- Carries the tilt drive of a camera gimbal from the end of a yoke bar. 50 a year.
- Datum: the tilt axis on the drive's face; X runs toward the bar, Z from the drive toward the cradle. Angles run from X toward Y.
- Drive: 58 mm across, with a 40 mm spigot 1 mm long and four M3 threads on a 47 mm circle at 45°. Its 25 mm shaft passes through and stands out 7 mm.
- Bar: its end face, 10 × 26 mm, is centred at X 83 and lies 5 mm beyond the drive's face, on the shaft side. It has M3 threads at Y ±4 and 3 mm dowels at Y ±9.5.
- A camera cradle turns on the shaft, 7 mm from the drive's face. Nothing may rub on it.
- Tilt must stop mechanically. A 4.5 mm screw head on the cradle, 17 mm from the axis, may travel from −35° to 110°.
- Three 2.2 mm leads, passed one after another with their plugs, need a 12 mm bushed hole at X 70.
- Load: 34 N across the arm in a landing.

The drive's face and the bar's end are 5 mm apart, so a flat 5 mm plate joins them directly. It is milled from 6061-T6: a 58 mm ring with a tongue 26 mm wide.

Only 2 mm remains between the plate and the cradle. The four drive screws therefore sink 2 mm into the plate, with 3 mm left under their heads. A 40.05 mm recess, 1.2 mm deep, centres the drive, and the shaft turns in a 26 mm hole. At the other end two 3.02 mm holes slide over the dowels, which set the axis; the screws only clamp.

The stop is a curved slot, 5 mm wide at 17 mm radius, that follows the screw head's 145° of travel. It needs no added piece.

A 33 × 16 mm window lightens the tongue and leaves a 5 mm strip on each side. At its outer end 34 N × 60 mm gives about 5 MPa. Bending of the strips themselves adds some 14 MPa, which is little for this alloy. Fillets of 10 mm join the tongue to the ring.

The model, in FreeCAD:

```python
"""Tilt arm."""

import math
import FreeCAD as App
import Part
from FreeCAD import Vector

CLEAR = {2: 2.4, 2.5: 2.9, 3: 3.4, 4: 4.5}
PILOT_PLAY = 0.05
DOWEL_HOLE = 3.02
TILT_RANGE = (-120, 15)
OVERTRAVEL = 5
DRIVE_D = 58
DRIVE_PCD = 47
SPIGOT_D = 40
SPIGOT_RECESS = 1.2
MOUNT_T = 5
MOUNT_BORE = 26
MOUNT_SINK = 2
MOUNT_SINK_D = 6.2
STOP_R = 17
STOP_SLOT = 5
LEAD_HOLE = 12
YOKE_Y = 78
YOKE_T = 10
YOKE_H = 26
YOKE_SCREW = 4
YOKE_DOWEL = 9.5
YOKE_LEAD_Y = 70
TILT_ARM_WINDOW = (27, 60)


def polar(r, angle):
    return r * math.cos(math.radians(angle)), r * math.sin(math.radians(angle))


def bolt_circle(d, start=45):
    return [polar(d / 2, start + 90 * k) for k in range(4)]


def upright(shape):
    """The straight edges of the shape that run along z."""
    return [e for e in shape.Edges if isinstance(e.Curve, Part.Line) and e.BoundBox.ZLength > MOUNT_T / 2]


def holes(points, d):
    return [Part.makeCylinder(d / 2, MOUNT_T, Vector(x, y, 0)) for x, y in points]


def arc_slot(radius, start, sweep, width):
    end = start + sweep
    inner, outer = radius - width / 2, radius + width / 2

    def at(r, angle):
        return Vector(*polar(r, angle), 0)

    path = [
        Part.Arc(at(outer, start), at(outer, start + sweep / 2), at(outer, end)),
        Part.Arc(at(outer, end), at(radius, end) + at(width / 2, end + 90), at(inner, end)),
        Part.Arc(at(inner, end), at(inner, start + sweep / 2), at(inner, start)),
        Part.Arc(at(inner, start), at(radius, start) + at(width / 2, start - 90), at(outer, start)),
    ]
    wire = Part.Wire([arc.toShape() for arc in path])
    return Part.Face(wire).extrude(Vector(0, 0, MOUNT_T))


YOKE_SCREWS, YOKE_DOWELS = ([(YOKE_Y + YOKE_T / 2, side * z) for side in (-1, 1)] for z in (YOKE_SCREW, YOKE_DOWEL))
reach = YOKE_Y + YOKE_T
width = YOKE_H
screws = YOKE_SCREWS
dowels = YOKE_DOWELS
lead = YOKE_LEAD_Y
stop_from = 90 + TILT_RANGE[0]
stop_sweep = TILT_RANGE[1] - TILT_RANGE[0]
lightened = TILT_ARM_WINDOW

mount = Part.makeCylinder(DRIVE_D / 2, MOUNT_T)
mount = mount.fuse(Part.makeBox(reach, width, MOUNT_T, Vector(0, -width / 2, 0))).removeSplitter()
mount = mount.makeFillet(2, [e for e in upright(mount) if abs(e.CenterOfMass.x - reach) < 0.01])
mount = mount.makeFillet(10, [
    e for e in upright(mount)
    if 0 < e.CenterOfMass.x < DRIVE_D / 2 and abs(abs(e.CenterOfMass.y) - width / 2) < 0.01
])

window = Part.makeBox(lightened[1] - lightened[0], width - 10, MOUNT_T, Vector(lightened[0], -(width - 10) / 2, 0))
window = window.makeFillet(6, upright(window))

cuts = holes([(0, 0)], MOUNT_BORE)
cuts += holes(bolt_circle(DRIVE_PCD) + screws, CLEAR[3])
cuts += holes(dowels, DOWEL_HOLE)
cuts += holes([(lead, 0)], LEAD_HOLE)
cuts.append(arc_slot(STOP_R, stop_from - OVERTRAVEL, stop_sweep + 2 * OVERTRAVEL, STOP_SLOT))
cuts.append(window)
mount = mount.cut(cuts)

for x, y in bolt_circle(DRIVE_PCD):
    mount = mount.cut(Part.makeCylinder(MOUNT_SINK_D / 2, MOUNT_SINK, Vector(x, y, MOUNT_T - MOUNT_SINK)))
mount = mount.cut(Part.makeCylinder((SPIGOT_D + PILOT_PLAY) / 2, SPIGOT_RECESS))

result = mount
Part.show(result)
```
